A 70 g camera set on a 5 g plate rides above the deck of a racing quadcopter on four of these, and must be kept from the rotors' shake, which comes at about 180 Hz in hover. Each joins two parallel plates through aligned 6.5 mm holes: the deck, 2 mm thick, and the camera plate, 1.5 mm thick, with 9.2 mm between their facing surfaces. At full throttle the camera set weighs four times as much, and after a crash staff must be able to replace the part by hand, outdoors and without tools; 8,000 are needed a year.

To pass about a twentieth of the shake at 180 Hz, the camera should swing near 40 Hz. For 75 g on four mounts that means (2π × 40)² × 0.075 / 4 = 1,180 N/m, or 1.2 N/mm each. A solid plug this short would be far too stiff, so I make a hollow ball of 30 Shore A silicone, 11.5 mm across with a 0.8 mm wall. Its stiffness is an estimate to be tested. At full throttle each carries 0.7 N and gives about 0.6 mm.

Necks of 6.5 mm fill the plates' holes, and 9.6 mm flanges, chamfered to enter, button through them without tools. A 4.5 mm bore runs from end to end. It lets the flanges fold on fitting, and it is where the core pin stands in the compression mould; the soft part is stripped off that pin.

The part in FreeCAD (millimetres):

```python
"""Damper."""

import FreeCAD as App
import Part
from FreeCAD import Vector

DECK_T = 2
CAMERA_T = 1.5
DAMPER_H, DAMPER_D, DAMPER_NECK, DAMPER_BORE = 9.2, 11.5, 6.5, 4.5
DAMPER_FLANGE_D, DAMPER_FLANGE_T = 9.6, 1.2
DAMPER_SEAT_D, DAMPER_WALL = 7.6, 0.8
DAMPER_Z0, DAMPER_Z1 = -DECK_T - DAMPER_FLANGE_T, DAMPER_H + CAMERA_T + DAMPER_FLANGE_T


def revolved(points, bulge):
    """Turn an (x, z) outline about Z; an arc through bulge closes it."""
    pts = [Vector(x, 0, z) for x, z in points]
    arc = Part.Arc(pts[-1], Vector(bulge[0], 0, bulge[1]), pts[0])
    wire = Part.Wire(Part.makePolygon(pts).Edges + [arc.toShape()])
    return Part.Face(wire).revolve(Vector(0, 0, 0), Vector(0, 0, 1), 360)


def damper_skin():
    neck, flange, seat = DAMPER_NECK / 2, DAMPER_FLANGE_D / 2, DAMPER_SEAT_D / 2
    return revolved(
        [(seat, 0), (neck, 0), (neck, -DECK_T), (flange, -DECK_T), (flange, DAMPER_Z0 + 0.7), (flange - 0.7, DAMPER_Z0), (0, DAMPER_Z0), (0, DAMPER_Z1),
         (flange - 0.7, DAMPER_Z1), (flange, DAMPER_Z1 - 0.7), (flange, DAMPER_H + CAMERA_T), (neck, DAMPER_H + CAMERA_T), (neck, DAMPER_H), (seat, DAMPER_H)],
        (DAMPER_D / 2, DAMPER_H / 2))


def damper_hollow():
    """The ball's wall is 0.8 at its waist, and grows to about 1.0 near the plates."""
    bore, seat, wall = DAMPER_BORE / 2, DAMPER_SEAT_D / 2 - 0.8 * DAMPER_WALL, DAMPER_WALL
    return revolved(
        [(seat, wall), (bore, wall), (bore, DAMPER_Z0), (0, DAMPER_Z0), (0, DAMPER_Z1), (bore, DAMPER_Z1), (bore, DAMPER_H - wall), (seat, DAMPER_H - wall)],
        (DAMPER_D / 2 - wall, DAMPER_H / 2))


damper = damper_skin().cut(damper_hollow())

result = damper
Part.show(result)
```
